A current-carrying bar is a row of blocks and plate tabs, squeezed by two 8 mm rods that pull 310 N each. This block must also be the bar's spring. One rod is alumina and may outgrow the graphite around it by 0.6 µm/m·K over 268 mm and 580 K, which is 0.09 mm, and the contacts must stay closed.

It stands between two tabs whose faces are 24.3 mm apart. Each tab offers a contact area 38 mm wide and 33 mm high. The rods run square to these faces, 21 mm apart across the width and 10 mm from one long edge. Nothing may stick out beyond the tabs' outline.

The place is a vacuum furnace at up to 600 °C, with acid washing between campaigns. No metal is allowed. Quantity: 4,000 a year.

With metal ruled out, the graphite itself has to flex. The block is milled to 38 × 33 × 24.3 mm, with 8.4 mm rod holes and end faces ground parallel within 0.02 mm.

A 0.8 mm slit runs in from the edge nearest the rods, halfway between the end faces, and passes both rod holes. It leaves two arms joined by a 10 mm web. The rods' squeeze acts on the arms 18 mm from the web's middle, so the web bends: 620 × 18 / (38 × 10² / 6) = 18 MPa, against 58 MPa for this graphite. I estimate 0.1 mm of travel, which is still to be tested.

The slit ends in a 3 mm hole, so there is no sharp root where the bending is highest. It is open at both sides, so a saw can cut it after the hole is drilled.

The part in build123d (millimetres):

```python
"""Expansion block."""

from build123d import *

PLATE_T = 2.3
GAP = 11
BAR_W = 38
BAR_H = 33
ROD_SPAN, ROD_IN = 21, 10
BLOCK_L = 2 * GAP + PLATE_T
SLIT_W, SLIT_END, SLIT_HOLE = 0.8, 11.5, 3  # makes a block the spring of its bar: 0.1 of travel under the nuts
ROD_HOLE = 8.4


def make_contact_block(length=BLOCK_L):
    with BuildPart() as part:
        with BuildSketch():
            with Locations((0, BAR_H / 2 - ROD_IN)):
                Rectangle(BAR_W, BAR_H)
            with GridLocations(ROD_SPAN, 0, 2, 1):
                Circle(ROD_HOLE / 2, mode=Mode.SUBTRACT)
        extrude(amount=length / 2, both=True)
    return part.part


with BuildPart() as part:
    add(make_contact_block())
    with BuildSketch(Plane.YZ):
        with Locations((SLIT_END, 0)):
            Circle(SLIT_HOLE / 2)
            Rectangle(BAR_H, SLIT_W, align=(Align.MAX, Align.CENTER))
    extrude(amount=BAR_W / 2, both=True, mode=Mode.SUBTRACT)

result = part.part
```
